A thin-walled tube has to be drawn into the end block of an air cylinder and held against 515 N of thrust, without turning tube or block. Distances run from the tube's end: the tube is 26.4 mm outside and carries a sprung ring of 1 mm wire, 27.9 mm across, centred at 2.5 mm in a groove 0.25 mm deep; the block surrounds it with an M37 × 1 internal thread from 0.6 mm to its face at 5 mm. Tools reach the part only from the open side, around the tube. After an overload the slider may land on the block's face, and its hollow mouth, 38.2 mm wide and narrowing to 36 mm, then leaves about 2 mm of depth free; make 6,000 a year.

This is a threaded ring with a shoulder inside, turned from 6061 tube. The 26.6 mm bore passes over the tube. A counterbore of 28.1 mm, 3 mm deep, brings its floor against the wire, so screwing the ring in pulls the tube towards the block.

The counterbore also traps the wire. Only 0.1 mm is free around it, less than the 0.25 mm groove depth, so the wire can't climb out under load.

The ring is 6.2 mm long and engages four turns of thread. At 515 N they see about 515 / (π × 37 × 4 / 2) = 2.2 MPa. It stands 1.2 mm out of the block, with a 0.6 mm chamfer that clears the slider's narrowing mouth.

Four holes, 2.5 mm wide and 2.5 mm deep on a 32 mm circle, take a pin spanner from the open side.

The model, in CadQuery:

```python
"""Attachment ring."""

import cadquery as cq

EDGE_BREAK = 0.3
BLOCK_L = 21.5
SEAT_D = 37
SEAT_DEPTH = 6
SEAT_FLOOR = BLOCK_L - SEAT_DEPTH
FLANGE_T = 1
TUBE_END = SEAT_FLOOR + FLANGE_T
WIRE_D = 1
WIRE_X = 2.5
RING_PROUD, RING_BORE, RING_CHAMFER = 1.2, 26.6, 0.6
RING_L = BLOCK_L + RING_PROUD - TUBE_END
RING_CBORE_D, RING_CBORE_DEPTH = 28.1, WIRE_X + WIRE_D / 2  # keeps the stop ring in its groove
PIN_HOLES = 4
PIN_HOLE_D = 2.5
PIN_CIRCLE = 32
PIN_HOLE_DEPTH = 2.5


ring = (
    cq.Workplane("XY")
    .circle(SEAT_D / 2)
    .extrude(RING_L)
    .faces("<Z or >Z")
    .edges()
    .chamfer(RING_CHAMFER)
    .faces("<Z")
    .workplane(origin=(0, 0, 0))
    .cboreHole(RING_BORE, RING_CBORE_D, RING_CBORE_DEPTH)
)
ring = (
    ring.faces("<Z or >Z")
    .edges()
    .filter(lambda edge: edge.radius() < PIN_CIRCLE / 2)
    .chamfer(EDGE_BREAK)
)
# holes for a pin spanner
ring = (
    ring.faces(">Z")
    .workplane(origin=(0, 0, RING_L))
    .polarArray(PIN_CIRCLE / 2, 0, 360, PIN_HOLES)
    .hole(PIN_HOLE_D, PIN_HOLE_DEPTH)
)

result = ring
```
